Design the shaft that joins a drone motor's rotating bell to its two bearings at up to 3,900 rpm, and passes 140 N of propeller lift down to the lower one; the propeller is screwed to the bell, so the shaft carries no drive torque. Measured down from the bell's top face, the bell's 12 mm H6 bore is 8.1 mm long, the 12 x 24 x 6 mm bearings lie at 9.5 to 15.5 and 25.5 to 31.5 mm, a 0.5 mm shim follows, and a fixed floor lies at 36.2 mm. Above the face the shaft centres a propeller hub with a 20 mm bore; rain gets in, and 400 are needed yearly.

Lift tries to pull the bell off the top, so the shaft has a head there, 4 mm high. At 19.95 mm across, it also centres the propeller hub.

Below it, a 12.04 mm neck presses into the bell. The journal is 11.985 mm, so it slides through both bearings by hand and the motor can be taken apart. A short taper leads from one diameter to the other.

A standard 12 mm circlip under the shim carries the lift. Its groove is 11.5 mm across and leaves a shoulder of about 9 mm², so 140 N presses with 16 MPa. The shaft ends 35 mm down, 1.2 mm clear of the floor.

303 stainless resists rain and turns cleanly. Journal, neck and groove are cut in one chucking, so they share one axis.

The part in build123d (millimetres):

```python
"""Motor shaft: z points up, and the bell's top face lies at z = 71.5."""

from build123d import *

CUT = Mode.SUBTRACT
BEARING = (12, 24, 6)
JOURNAL_D = BEARING[0] - 0.015
NECK_D = BEARING[0] + 0.04
BELL_Z = (63.4, 63.7, 67.5, 70.5, 71.5)
SHAFT_END, GROOVE_D, GROOVE_Z, HEAD_D, HEAD_H = 36.5, 11.5, (38.5, 39.6), 20, 4  # groove for DIN 471 12 x 1


def spun(*points, mode=Mode.ADD):
    """A body of revolution about z, from (diameter, z) points."""
    revolve(Plane.XZ * shape([(d / 2, z) for d, z in points]), Axis.Z, mode=mode)


def shape(points, radius=0, inset=0):
    with BuildSketch() as flat:
        with BuildLine():
            Polyline(*points, close=True)
        make_face()
        if inset:
            offset(amount=-inset, kind=Kind.INTERSECTION)
        if radius:
            fillet(flat.vertices(), radius)
    return flat.sketch


def shaft_profile():
    """The journal slides through both bearings by hand; the neck is pressed into the bell."""
    journal, neck, head = JOURNAL_D, NECK_D, HEAD_D - 0.05
    nose, seat = BELL_Z[0], BELL_Z[-1]
    return [(journal - 1, SHAFT_END), (journal, SHAFT_END + 0.5), (journal, nose), (neck, nose + 0.5), (neck, seat),
            (head, seat), (head, seat + HEAD_H - 0.5), (head - 1, seat + HEAD_H)]


with BuildPart() as shaft:
    spun((0, SHAFT_END), *shaft_profile(), (0, BELL_Z[-1] + HEAD_H))
    spun((GROOVE_D, GROOVE_Z[0]), (HEAD_D, GROOVE_Z[0]), (HEAD_D, GROOVE_Z[1]), (GROOVE_D, GROOVE_Z[1]), mode=CUT)

result = shaft.part
```
